- Carries a servo's motion to the next limb of a walking robot, held on both sides of the servo.
- Yearly need: 120.
- Datum: output axis and the servo's mid-height.
- Discs: 20 mm across, outer faces 25.5 mm either side of mid-height, four M2.5 threads on a 14 mm circle. One disc can be pushed in by 0.5 mm during assembly. An M3 screw head, 5.7 mm across and 1.65 mm high, sits at each disc's centre.
- Servo case: 20 mm wide, ending 10 mm past the axis, with a lead grommet 4 mm further. Travel is 90° each way.
- Screw heads on the servo's bracket reach 24.15 mm from mid-height.
- Next limb: flat face 28 mm from the axis, M2.5 holes at ±4.95 across and ±4.95 or ±15 along the axis direction. At the hips it hangs under the lower disc instead, with one more bolt 15 mm from the axis toward that face and 4.95 mm aside.
- Stall torque 1.4 N m.

The part has to bridge two discs and pass round the case, so it is a U. I cut it by laser from 2 mm 5052 and bend it twice, with a 2 mm inside radius.

Thickness is settled by a stall. If the idle disc gives no help, the web twists under the full 1.4 N m. With 13.5 mm left beside its centre hole, the shear is 78 MPa in 2 mm sheet and 138 MPa in 1.5 mm, and this alloy yields at about 110.

The arms are 51 mm apart. With one disc pushed in the pair measures 50.5 mm, so the yoke slides on over tumbled edges and the screws then close the gap. The arms end in a 10 mm radius, matching the discs.

Each arm has a 7 mm centre hole, in which the M3 head lies below the surface. Holes that locate the part are 2.7 mm for M2.5; the rest are 2.9 mm. One extra hole in the lower arm takes the hip's third bolt, so one pattern serves all six joints. The web's holes are far enough from the bends to be cut flat.

The model, in CadQuery:

```python
"""Yoke."""

import math
import cadquery as cq

SHEET, BRACKET_W = 2, 20
BEND_R = 2  # one thickness, the least that 5052 takes
EDGE_BREAK = 0.3  # tumbled edges, the forks' lead-in
YOKE_REACH, YOKE_SPAN = 28, 55
HOLE_CIRCLE = 14
WEB_CENTRE_HOLE = 6.5
YOKE_HOLE = 7
CLEAR_M25 = 2.9
CLOSE_M25 = 2.7  # ISO 273 fine, where the screws locate a piece
BOLT_R = HOLE_CIRCLE / 2
GRID, OUTER = BOLT_R * math.sqrt(0.5), 15
WEB_INNER = [(u * GRID, v * GRID) for u in (-1, 1) for v in (-1, 1)]
WEB_OUTER = [(u * GRID, v * OUTER) for u in (-1, 1) for v in (-1, 1)]
ARM_ANGLES = (0, 90, 135, 180, 225, 270)
ARM_HOLES = [(BOLT_R * math.cos(math.radians(a)), BOLT_R * math.sin(math.radians(a))) for a in ARM_ANGLES]
THIGH_BOLT = (-OUTER, -GRID)


def channel(plane, span, web, tips):
    """A bent U on the plane: the web's outer face at x = web, the arms out to x = tips, span wide outside."""
    half, bend = span / 2, BEND_R + SHEET
    return (
        plane.moveTo(tips, half)
        .lineTo(web + bend, half)
        .tangentArcPoint((-bend, -bend))
        .lineTo(web, bend - half)
        .tangentArcPoint((bend, -bend))
        .lineTo(tips, -half)
        .lineTo(tips, SHEET - half)
        .lineTo(web + bend, SHEET - half)
        .tangentArcPoint((-BEND_R, BEND_R))
        .lineTo(web + SHEET, half - bend)
        .tangentArcPoint((BEND_R, BEND_R))
        .lineTo(tips, half - SHEET)
        .close()
    )


def holes(plane, places, d):
    return plane.pushPoints(places).circle(d / 2)


def rims(bracket):
    """The cut edges of a U that lies across Y, on its inner and its outer face."""
    return bracket.edges().filter(
        lambda edge: abs(edge.Center().y) > BRACKET_W / 2 - 0.01 and abs(edge.Length() - SHEET) > 0.01
    )


side = cq.Workplane("XZ", origin=(0, BRACKET_W / 2, 0))
yoke = channel(side, YOKE_SPAN, -YOKE_REACH, BRACKET_W / 2).extrude(BRACKET_W)
round_tips = (
    cq.Workplane("XY", origin=(BRACKET_W / 2 - YOKE_SPAN, 0, -YOKE_SPAN))
    .slot2D(2 * YOKE_SPAN, BRACKET_W)
    .extrude(2 * YOKE_SPAN)
)
yoke = yoke.intersect(round_tips)
yoke = rims(yoke).chamfer(EDGE_BREAK)

yoke = (
    yoke.cut(holes(cq.Workplane("XY"), [(0, 0)], YOKE_HOLE).extrude(YOKE_SPAN, both=True))
    .cut(holes(cq.Workplane("XY"), ARM_HOLES, CLOSE_M25).extrude(YOKE_SPAN, both=True))
    .cut(holes(cq.Workplane("XY"), [THIGH_BOLT], CLEAR_M25).extrude(-YOKE_SPAN))
)
web = cq.Workplane("YZ", origin=(-YOKE_REACH, 0, 0))
yoke = (
    yoke.cut(holes(web, WEB_INNER, CLOSE_M25).extrude(SHEET))
    .cut(holes(web, WEB_OUTER, CLEAR_M25).extrude(SHEET))
    .cut(holes(web, [(0, 0)], WEB_CENTRE_HOLE).extrude(SHEET))
)

result = yoke
```
